Each extinguisher ball under our drone lies in a cradle that swings down to drop it. Datum is the ball's centre, x pointing outward.

The ball is 150 mm across and weighs 1.3 kg; allow 26 N for 2 g. The cradle hinges on a level axis at x = 85, 3 mm up, in two lugs that stand 11 to 16 mm to each side of the middle, with 4 mm grooves, open at the top until the plate that the lugs are screwed to closes them. Its inner end rests on a flat disc, 68 mm across, with its centre at x = -130 and its top at -64 mm. When a notch in the disc comes under that end, the cradle must fall open by 72°. A torsion spring between the lugs shuts it afterwards, and needs a lever to push on about 9.5 mm from the axis. Rain, powder, soot. Sixteen per aircraft: 1,600 a year.

A single bent wire can be hinge pin, cradle and latch at once, and at 1,600 a year that saves a lot of joining. I use 3.5 mm stainless 301 spring wire, blackened.

Two bows run from the hinge under the ball, each curved to touch it, so the ball centres itself. They meet in a level nose that reaches about 12 mm over the disc's edge. Between hinge and disc the ball bends the pair with roughly 26 × 85 × 100 / 185 = 1,195 N mm. Each wire takes half, over 4.2 mm³, or about 140 MPa, which is low for spring wire.

At the hinge both ends turn inward through the lugs. One bends into a 12 mm finger that serves as the spring's lever; the other has a 5.5 mm head. Neither can pull back through a 4 mm groove, so the cradle stays in its hinge without clips. The tight bends have a 5.5 mm radius.

The model, in CadQuery:

```python
"""Cradle."""

import math
import cadquery as cq

BALL_D = 150
BALL_Z = 89
HOOP_Z = 94
HINGE_X = 85
HINGE_GROOVE = 4
HINGE_Z = HOOP_Z - HINGE_GROOVE / 2
WIRE_D, WIRE_BEND, CRADLE_SIDE, CRADLE_APEX = 3.5, 5.5, 21, 115
SPRING_ROOM = 22
FINGER_Y, FINGER_L, WIRE_HEAD = -7.2, 12, (5.5, 1.5)  # one end of the wire is the spring's lever, the other is headed; neither pulls out of its lug
RELEASE_TOP = 25


def cradle_corners():
    """Corners of the cradle's wire about the ball's centre, x outward, each with its bend radius: two bows that hug the ball, and a level nose."""
    reach, low = (BALL_D + WIRE_D) / 2, RELEASE_TOP + WIRE_D / 2 - BALL_Z
    ring = math.sqrt(reach**2 - low**2)
    spread = math.asin(ring / CRADLE_APEX)
    way = cq.Vector(math.cos(spread), math.sin(spread), 0)
    touch = cq.Vector(-ring * math.sin(spread), ring * math.cos(spread), low)
    hinge = cq.Vector(HINGE_X, CRADLE_SIDE, HINGE_Z - BALL_Z)
    free = math.sqrt(hinge.Length**2 - reach**2)
    tangent = ((hinge - touch).Length ** 2 - free**2) / (2 * (free + (hinge - touch).dot(way)))
    bow = touch + way * tangent
    radius = tangent / math.tan(way.getAngle(hinge - bow) / 2)
    half, knee = [(hinge, WIRE_BEND), (bow, radius)], cq.Vector(hinge.x, FINGER_Y, hinge.z)
    finger = knee + cq.Vector(bow.x - hinge.x, 0, bow.z - hinge.z).normalized() * FINGER_L
    head = cq.Vector(hinge.x, WIRE_HEAD[1] + 0.3 - SPRING_ROOM / 2, hinge.z)
    return [
        (finger, 0),
        (knee, WIRE_BEND),
        *half,
        (cq.Vector(-CRADLE_APEX, 0, low), WIRE_BEND),
        *[(cq.Vector(p.x, -p.y, p.z), r) for p, r in reversed(half)],
        (head, 0),
    ]


def bent_path(corners):
    """Straights and arcs through corners (point, bend radius)."""
    edges, at = [], corners[0][0]
    for (before, _), (corner, radius), (after, _) in zip(corners, corners[1:], corners[2:]):
        back, on = (before - corner).normalized(), (after - corner).normalized()
        run = radius / math.tan(back.getAngle(on) / 2)
        edges += [
            cq.Edge.makeLine(at, corner + back * run),
            cq.Edge.makeTangentArc(corner + back * run, back * -1, corner + on * run),
        ]
        at = corner + on * run
    return cq.Wire.assembleEdges([*edges, cq.Edge.makeLine(at, corners[-1][0])])


corners = cradle_corners()
start, end = corners[0][0], corners[-1][0]

wire = (
    cq.Workplane(cq.Plane(origin=start, normal=corners[1][0] - start))
    .circle(WIRE_D / 2)
    .sweep(bent_path(corners))
)
head = cq.Workplane("XZ", origin=end.toTuple()).circle(WIRE_HEAD[0] / 2).extrude(WIRE_HEAD[1])

result = wire.union(head)
```
